The first turning housing of a robot arm holds one joint's drive and carries the next joint. Datum: its lower rim, on the vertical axis.

- It turns 0.5 mm above a base 146 mm in diameter. A seal, 140 mm outside, sits 1.5 to 7.5 mm inside the rim.
- The drive slides in from below: 138 mm in diameter up to 55 mm, then 110 mm up to 104 mm, then boards of 84 mm up to 148 mm, with 25 mm above them for plugs. Twelve M5 screws on a 126 mm circle reach 9 mm past the 55 mm step.
- The next axis is level, 94.5 mm up. Its output flange, 134 mm in diameter, enters 13 mm deep from a face 87.5 mm out, with twelve radial M5 countersunk screws. A silicone band, 146 mm outside, 13 mm wide and 1 mm thick, covers their heads. Cables pass through there.
- A 146 mm cap closes the top: lip 126.8 mm, four M3 screws on a 134 mm circle.
- Peak torque 459 Nm about either axis. 200 a year.

Two hollow cylinders that cross are a natural casting. A356 is sand cast round one core with 5 mm walls (4 mm where the drive's 138 mm end is bored in, 8.2 mm in the branch behind the flange's seat), and only the three mouths, the seat of the drive and the screw holes are machined. At 459 Nm the plain wall sees about 6 MPa in bending, so the wall is set by casting and by the screws; the branch opening raises the stress locally.

Inside, a ledge 17 mm thick begins at 55 mm. The drive is clamped against it, and its M5 threads are 10.5 mm deep. Each screw has 459 / 0.063 / 12 = 607 N to hold by friction. Behind the ledge the bore opens to 136 mm for boards and cables.

The branch is 0.3 mm slimmer in radius than the body, so the 6 mm fillet between them runs out cleanly. The wall thins to 3 mm only round the seal, outside the load path. Overall height is 175.5 mm.

The part in build123d (millimetres):

```python
"""Base joint housing."""

import math
from dataclasses import dataclass
from functools import cache
from build123d import *

SEAM = 0.5  # running gap between two links
SLIP = 0.1  # play of a turned piece in a housing's bore
LEAD = 0.5  # lead-in chamfer
BAND_T = 1
BOARD_T = 1.6
SINK = 0.3
BEARING_W = 7
SPRING_H = 1
TRACK_H = 4.6
TRACK_GAP = 1.4
UPPER_PILLAR = 10
PILOT_H = 1.5
BEARING_LIP = 1.5
GEAR_SEAL_W = 4
JOINT_SEAL_Z = 1.5
JOINT_SEAL_W = 6
SEAL_WALL = 3


@dataclass(frozen=True)
class Core:
    """What lies round the hollow axis"""
    name: str
    tube: float
    tube_bore: float
    shaft: float
    shaft_bore: float
    bearing: str
    bearing_d: float
    track_d: float
    brake_d: float
    brake_r: float
    brake_screw: float
    board_d: float
    board_flat: float
    pillar_r: float
    plug_hole: float


LARGE = Core("large", 22, 17, 30, 24, "6806", 42, 56, 66, 28.5, 3, 84, 37, 38, 16)


@dataclass(frozen=True)
class Size:
    """One of the three joint sizes. Heights count from the housing's output rim toward the cap."""
    name: str
    core: Core
    d: float
    cap_h: float
    cap_edge: float
    cap_screw: float
    cap_r: float
    band: float
    wall: float
    socket: float
    screw: float
    screws: int
    gear_d: float
    gear_h: float
    gear_r: float
    hub_d: float
    hub_r: float
    hub_screws: int
    dowel_at: float
    pilot: float
    hat_d: float
    cam_h: float
    tie_r: float
    plate_t: float
    ledge_h: float
    case_d: float
    stator_d: float
    stator_h: float
    rotor_d: float
    brake_h: float
    long_screw: float
    short_screw: float
    hub_screw: float

    @property
    def ledge_z(self): return self.gear_h + 2 * self.plate_t
    @property
    def web_z(self): return self.gear_h + self.plate_t - PILOT_H - 0.5
    @property
    def front_bearing_z(self): return self.web_z - BEARING_LIP - BEARING_W
    @property
    def gear_seal_z(self): return self.front_bearing_z - 2 - GEAR_SEAL_W
    @property
    def stator_z(self): return self.web_z + 0.5
    @property
    def rear_bearing_z(self): return self.stator_z + self.stator_h + 0.5
    @property
    def brake_z(self): return self.rear_bearing_z + BEARING_W + SPRING_H + 2
    @property
    def track_z(self): return self.brake_z + self.brake_h + 1
    @property
    def reader_z(self): return self.track_z + TRACK_H + TRACK_GAP
    @property
    def output_track_z(self): return self.reader_z + BOARD_T + TRACK_GAP
    @property
    def drive_z(self): return self.reader_z + BOARD_T + UPPER_PILLAR
    @property
    def flange_z(self): return -SEAM - self.band
    @property
    def tube_z(self): return self.flange_z + 3
    @property
    def lead_r(self): return self.stator_d / 2 - 4
    @property
    def tube_bore(self): return self.d - 2 * self.wall + 1
    @property
    def seal_d(self): return self.d - 2 * SEAL_WALL


SHOULDER = Size("32", LARGE, d=146, cap_h=16, cap_edge=2, cap_screw=3, cap_r=67, band=13, wall=5, socket=134, screw=5, screws=12,
                gear_d=138, gear_h=43, gear_r=63, hub_d=108, hub_r=50, hub_screws=12, dowel_at=189, pilot=88, hat_d=114, cam_h=13, tie_r=41, plate_t=6, ledge_h=17, case_d=110,
                stator_d=104, stator_h=46, rotor_d=62, brake_h=23, long_screw=45, short_screw=35, hub_screw=16)
CAP_SCREWS = 4
BRANCH_STEP = 0.3  # by which a branch is slimmer than its housing, on the radius


@dataclass(frozen=True)
class Tee:
    """A joint housing: from its output rim to the branch, on to the cap, and out to the branch's face."""
    size: Size
    front: float
    rear: float
    branch: float
    end: str
    blend: float


TEE_1 = Tee(SHOULDER, 94.5, 81, 87.5, "socket", blend=6)
SPIGOT_L = 22
TUBE_BOLT_R = 64
TUBE_PILOT = 112
PITCH = {2.5: 0.45, 3: 0.5, 4: 0.7, 5: 0.8, 6: 1, 8: 1.25, 10: 1.5, 12: 1.75, 14: 2, 16: 2}
CLEAR = {2.5: 2.9, 3: 3.4, 4: 4.5, 5: 5.5, 6: 6.6, 8: 9, 10: 11, 12: 13.5}
X = Vector(1, 0, 0)
Z = Vector(0, 0, 1)
ON = (Align.CENTER, Align.CENTER, Align.MIN)
UNDER = (Align.CENTER, Align.CENTER, Align.MAX)
CUT = Mode.SUBTRACT


def sin(angle):
    return math.sin(math.radians(angle))


def cos(angle):
    return math.cos(math.radians(angle))


def polar(r, angle, z=0):
    return Vector(r * cos(angle), r * sin(angle), z)


def facing(at, out, x=None):
    """A place whose z points out of the work."""
    return Plane(at, x_dir=x, z_dir=out).location


def bolt_circle(r, count, z, out=Z, first=None):
    first = 180 / count if first is None else first
    return [facing(polar(r, first + k * 360 / count, z), out) for k in range(count)]


def radial_ring(r, count, z):
    return [facing(polar(r, a, z), polar(1, a), Z) for a in ((k + 0.5) * 360 / count for k in range(count))]


def outline(points, plane=Plane.XY):
    """A sketch through corners (u, v); a third number chamfers that corner."""
    corners = []
    for before, here, after in zip([points[-1], *points], points, [*points[1:], points[0]]):
        p = Vector(*here[:2])
        corners += [p + (Vector(*q[:2]) - p).normalized() * here[2] for q in (before, after)] if len(here) > 2 else [p]
    with BuildSketch(plane) as sketch:
        with BuildLine():
            Polyline(*corners, close=True)
        make_face()
    return sketch.sketch


def half_section(*points):
    """The sketch of a turned piece, from corners (diameter, z) or (diameter, z, chamfer)."""
    return outline([(p[0] / 2, *p[1:]) for p in points], Plane.XZ)


def ring_section(outside, bore, z0, z1):
    return half_section((bore, z0), (outside, z0), (outside, z1), (bore, z1))


def drilled(places, d, depth):
    with Locations(*places):
        Cylinder(d / 2, depth, align=UNDER, mode=CUT)


def tapped(places, d, depth):
    """Blind threads, with the tap drill three pitches deeper."""
    drilled(places, d, depth)
    drilled(places, d - PITCH[d], depth + 3 * PITCH[d])


def countersunk(places, d, depth, sink=0):
    """Seats for ISO 10642 heads that lie by sink under the surface."""
    mouth, throat = 2.24 * d + 4 * sink, CLEAR[d] / 2 - 1.12 * d - sink
    with BuildPart(mode=Mode.PRIVATE) as seat:
        revolve(half_section((0, sink), (mouth, sink), (CLEAR[d], throat), (CLEAR[d], -depth), (0, -depth)))
    add([at * seat.part for at in places], mode=CUT)


def block(x, y, z, mode=Mode.ADD):
    """A box between two values on each axis."""
    with Locations((sum(x) / 2, sum(y) / 2, sum(z) / 2)):
        Box(abs(x[1] - x[0]), abs(y[1] - y[0]), abs(z[1] - z[0]), mode=mode)


def about(width):
    return -width / 2, width / 2


def rim_bore(s):
    return 2 * s.cap_r - 2 * s.cap_screw - 1


def tube_socket(s):
    return s.tube_bore + 0.4


def branch_place(t):
    """On the branch's face, z outward and x toward the cap."""
    return facing((t.branch, 0, t.front), X, Z)


def branch_bore(t):
    s = t.size
    return {"socket": s.socket - 5, "face": TUBE_PILOT - 4, "spigot": tube_socket(s) - 4 * s.screw}[t.end]


def seam_screws(s, z):
    """On the floor of the recess that the band covers."""
    return radial_ring(s.d / 2 - BAND_T, s.screws, z)


def tee_skin(t):
    r = t.size.d / 2
    with BuildPart() as skin:
        Cylinder(r, t.front + t.rear, align=ON, rotation=(0, 0, 180))
        with Locations(branch_place(t)):
            Cylinder(r - BRANCH_STEP, t.branch, align=UNDER)
        fillet(skin.edges().filter_by(GeomType.BSPLINE), t.blend)
    return skin.part


def tee_room(t, stock=0, past=0):
    """The hollow of a housing; stock is left on its bored faces, and it runs on by past at its three mouths."""
    s, top = t.size, t.front + t.rear
    room, ledge = s.d - 2 * s.wall, s.ledge_z + s.ledge_h
    front, neck, rim = s.gear_d - 2 * stock, s.case_d + 1 - 2 * stock, rim_bore(s) - 2 * stock
    mouth = t.branch + (SPIGOT_L if t.end == "spigot" else 0)
    floor = t.branch - {"socket": s.band - stock, "face": 16, "spigot": 4}[t.end]
    with BuildPart() as hollow:
        with Locations(facing((0, 0, t.front), X, Z)):
            Cylinder(branch_bore(t) / 2, mouth + past, align=ON)
            if t.end != "socket":
                Cylinder(room / 2 - 1, floor, align=ON)
        block((-1, floor), about(s.d), (0, ledge + 1), CUT)
        revolve(half_section((0, -past), (front, -past), (front, s.ledge_z - stock), (neck, s.ledge_z - stock), (neck, ledge), (room, ledge, 3),
                             (room, top - 14), (rim_bore(s), top - 9), (rim, top - 7), (rim, top + past), (0, top + past)))
    return hollow.part


def socket_cut(s):
    """Bore and band recess for an output flange, below z = 0."""
    with BuildPart() as cut:
        revolve(half_section((0, 0), (s.socket + 2 * LEAD, 0), (s.socket, -LEAD), (s.socket, -s.band), (0, -s.band)))
        revolve(ring_section(s.d + s.band, s.d - 2 * BAND_T, -s.band, 0))
    return cut.part


def spigot(s, length=SPIGOT_L, band_z=0):
    """The end that goes into a tube, above z = 0."""
    d = tube_socket(s) - SLIP
    with BuildPart() as stub:
        revolve(half_section((tube_socket(s) - 4 * s.screw, 0), (d, 0), (d, length, LEAD), (tube_socket(s) - 4 * s.screw, length)))
        drilled(radial_ring(d / 2, s.screws, band_z + s.band / 2), s.screw, 3 * s.screw)
    return stub.part


@cache
def make_housing(t):
    s, face, seat = t.size, branch_place(t), JOINT_SEAL_Z + JOINT_SEAL_W
    with BuildPart() as housing:
        add(tee_skin(t))
        add(tee_room(t), mode=CUT)
        revolve(half_section((0, 0), (s.seal_d + 2 * LEAD, 0), (s.seal_d, LEAD), (s.seal_d, seat), (0, seat)), mode=CUT)
        if t.end == "socket":
            add(face * socket_cut(s), mode=CUT)
            countersunk([face * at for at in seam_screws(s, -s.band / 2)], s.screw, 2 * s.screw, SINK)
        elif t.end == "spigot":
            add(face * spigot(s))
        else:
            drilled([face], TUBE_PILOT, 5)
            tapped([face * at for at in bolt_circle(TUBE_BOLT_R, s.screws, 0)], s.screw, 11)
        tapped(bolt_circle(s.gear_r, s.screws, s.ledge_z, -Z), s.screw, 2 * s.screw + 0.5)
        tapped(bolt_circle(s.cap_r, CAP_SCREWS, t.front + t.rear), s.cap_screw, 6)
    return housing.part


result = make_housing(TEE_1)
```
